A bronze push rod inside a robot thumb moves a steel link, and this pin joins the two.

- Rod end: two flats 5 mm apart, with a 2.15 mm slot midway between them. A 1.98 mm hole runs through both sides.
- Link: 2 mm thick, with a 2.05 mm hole. It has to swing on the pin.
- The pin goes in from one side during assembly, with no gauge to show when it is deep enough. It must not wander afterwards.
- Load: 88 N from the drive and about 170 N when the thumb is forced open, reversing with every grip.
- 500 a year.

The pin has to find its own depth, so it gets a head: 3.8 mm across and 0.5 mm high, which comes to rest on the rod's flat. The shank is 5 mm long and ends level with the other flat, where a punch can drive it out again.

At 2.0 mm the shank presses into the rod's 1.98 mm holes and leaves the link 0.05 mm to turn. The press fit holds it, so it needs no clip. A 0.2 mm chamfer leads it in.

Strength is no problem: 170 N in double shear is 170 / (2 x 3.14 mm²) = 27 MPa. Wear decides the material, because the link rocks on the pin at every grip. I turn it from 420 stainless bar that comes already hardened and tempered, which saves a heat treatment.

CAD program (FreeCAD, mm):

```python
"""Thumb rod pin."""

import FreeCAD as App
import Part
from FreeCAD import Vector

PIN_D = 2
ROD_FLATS = 5


def spun(corners):
    """A round solid from its half section (radius, distance along the axis)."""
    points = [Vector(r, 0, z) for r, z in corners]
    face = Part.Face(Part.makePolygon(points + points[:1]))
    return face.revolve(Vector(0, 0, 0), Vector(0, 0, 1), 360)


RIVET_HEAD_D = 3.8
RIVET_HEAD_H = 0.5


def pin_head(r):
    """The half section of a pin's head, which lies below z = 0."""
    head = RIVET_HEAD_D / 2
    return [(head - 0.3, -RIVET_HEAD_H), (head, 0.3 - RIVET_HEAD_H), (head, 0), (r, 0)]


def rod_pin_section():
    r = PIN_D / 2
    return [*pin_head(r), (r, ROD_FLATS - 0.2), (r - 0.2, ROD_FLATS)]


section = rod_pin_section()

result = spun([(0, section[0][1]), *section, (0, section[-1][1])])
Part.show(result)
```
